Please design the left upright of a children's cupboard, 2,000 a year. Heights are from its lower end, depths from its front edge; the cupboard is 310 deep and 1,150 high between floor and top panels.

- Floor and top panels: joints 9 mm outside your inner face. Both have 8.3 mm dowel holes, 10 deep, at depths 37 and 261. At 77 and 221, 5 mm screws rise from the floor, and bolts for 15 mm cams centred 34 from your end hang from the top.
- Fixed shelf, centred at 693: dowels 10 proud at 37 and 261, cams at 77 and 221 whose bolts need 5 mm holes, 11 of thread.
- Back: 3 thick, front face at 296, 4.5 into you.
- Loose shelves: 5 mm pins, 9.5 deep, at 20 and 261; heights 216.5, 450.5, 918.5, each ±32. Worst pin load 260 N.
- Four hinge plates at 114, 338, 850, 1,074: 3.5 mm screws 32 apart, depth 37. The top one sees 153 N forwards.

Nearly all the work is on the inner face, so the panel is routed and bored from that side in one setting: 18 mm MDF, 1,150 × 310, edges eased by 1 mm, lacquered.

Eighteen millimetres centres the end joints 9 mm in and leaves 4.5 mm behind the 13.5 mm deep cam bores. Face holes for dowels, cams and pins are 0.3 mm over size because lacquer closes them. Holes in the ends are bored to size after lacquering.

The fixed shelf's dowels stand 10 mm proud, so their two holes are 11 mm deep, which leaves 7 mm of board. In holes 10 deep the dowels would touch bottom with nothing to spare, and one that stands out a little too far would hold the joint open.

The back's groove is 4 mm wide and 5 deep, with 10 mm of board behind it. Eighteen pin holes, 11.5 deep, give each loose shelf three heights. Eight 2.5 mm pilots take the hinge plates' screws.

The weak case is 260 N on one pin. Mean pressure is 260 / (5 × 9.5) = 5.5 MPa, but the pin also tilts, and the hole's mouth sees several times that. It may crush, so this needs a test.

The model, in CadQuery:

```python
"""Left side."""

import cadquery as cq

DEPTH = 310
BOARD = 18
SIDE_H = 1150
EASE = 1
BORE_PLAY = 0.3  # lets a fitting into a bore that primer and lacquer close by 0.24
BACK_T, BACK_PLAY = 3, 0.5
GROOVE_FRONT, GROOVE_W, GROOVE_DEEP = 296, BACK_T + 2 * BACK_PLAY, 5
GROOVE_Y = GROOVE_FRONT + GROOVE_W / 2
ROWS, CAM_ROWS = (37, 261), (77, 221)  # behind the front edge: dowels; cams and plinth screws
CAM_D = 15
CAM_DEEP = 13.5
CAM_EDGE = 34
CAM_BORE = CAM_D + BORE_PLAY
BOLT_BORE = 8
BOLT_PILOT = 5
BOLT_DEEP = 12
DOWEL_D = 8
DOWEL_FACE = 11  # the fixed shelf's dowels stand 10 proud, so 1 to spare
DOWEL_EDGE = 21
DOWEL_BORE = DOWEL_D + BORE_PLAY  # in the faces; the edges are bored to size after lacquering
PLINTH_PILOT = 3.5
PLINTH_PILOT_DEEP = 34
SHELF_PITCH = 234
PIN_ROWS = (20, ROWS[1])
FIXED_LEVEL = 3 * SHELF_PITCH - BOARD  # undersides, above the plinth
LOOSE_LEVELS = [n * SHELF_PITCH - BOARD for n in (1, 2, 4)]
PIN_D = 5
PIN_DEEP = 11.5
PIN_PITCH = 32
PIN_BORE = PIN_D + BORE_PLAY
NOTCH_DEEP = 3
PIN_LEVELS = [level + NOTCH_DEEP - PIN_D / 2 for level in LOOSE_LEVELS]
DOOR_H = 1180
DOOR_LIFT = 4
HINGE_OUTER, HINGE_INNER = 480, 256  # from the door's middle, clear of every shelf position
HINGE_LEVELS = [DOOR_H / 2 + offset for offset in (-HINGE_OUTER, -HINGE_INNER, HINGE_INNER, HINGE_OUTER)]
PLATE_SCREWS = 32
HINGE_PILOT = 2.5
HINGE_PILOT_DEEP = 15
ENDS = (-1, 1)
PLATE_PILOTS = [(DOOR_LIFT + level + s * PLATE_SCREWS / 2, -ROWS[0]) for level in HINGE_LEVELS for s in ENDS]


def bore(body, places, d, deep, face="XY"):
    """Flat-bottomed holes into a face of the piece."""
    return body.cut(cq.Workplane(face).pushPoints(places).circle(d / 2).extrude(-deep))


# x runs up from the plinth; y is minus the depth behind the front edge
panel = (
    cq.Workplane("XY", origin=(0, -DEPTH, -BOARD))
    .box(SIDE_H, DEPTH, BOARD, centered=False)
    .faces("<Z or >Z")
    .edges()
    .fillet(EASE)
)

groove = cq.Workplane("XY", origin=(SIDE_H / 2, -GROOVE_Y, -GROOVE_DEEP / 2)).box(SIDE_H, GROOVE_W, GROOVE_DEEP)
panel = panel.cut(groove)

# The inner face's holes
joint = FIXED_LEVEL + BOARD / 2
pins = [(level + n * PIN_PITCH, -y) for y in PIN_ROWS for level in PIN_LEVELS for n in (-1, 0, 1)]
panel = bore(panel, [(SIDE_H - CAM_EDGE, -y) for y in CAM_ROWS], CAM_BORE, CAM_DEEP)
panel = bore(panel, [(joint, -y) for y in ROWS], DOWEL_BORE, DOWEL_FACE)
panel = bore(panel, [(joint, -y) for y in CAM_ROWS], BOLT_PILOT, BOLT_DEEP)
panel = bore(panel, pins, PIN_BORE, PIN_DEEP)
panel = bore(panel, PLATE_PILOTS, HINGE_PILOT, HINGE_PILOT_DEEP)

# Holes into the bottom and top edges
bottom = cq.Plane(origin=(0, 0, -BOARD / 2), xDir=(0, 1, 0), normal=(-1, 0, 0))
top = cq.Plane(origin=(SIDE_H, 0, -BOARD / 2), xDir=(0, 1, 0), normal=(1, 0, 0))
dowels = [(-y, 0) for y in ROWS]
screws = [(-y, 0) for y in CAM_ROWS]
panel = bore(panel, dowels, DOWEL_D, DOWEL_EDGE, bottom)
panel = bore(panel, screws, PLINTH_PILOT, PLINTH_PILOT_DEEP, bottom)
panel = bore(panel, dowels, DOWEL_D, DOWEL_EDGE, top)
panel = bore(panel, screws, BOLT_BORE, CAM_EDGE, top)

result = panel
```
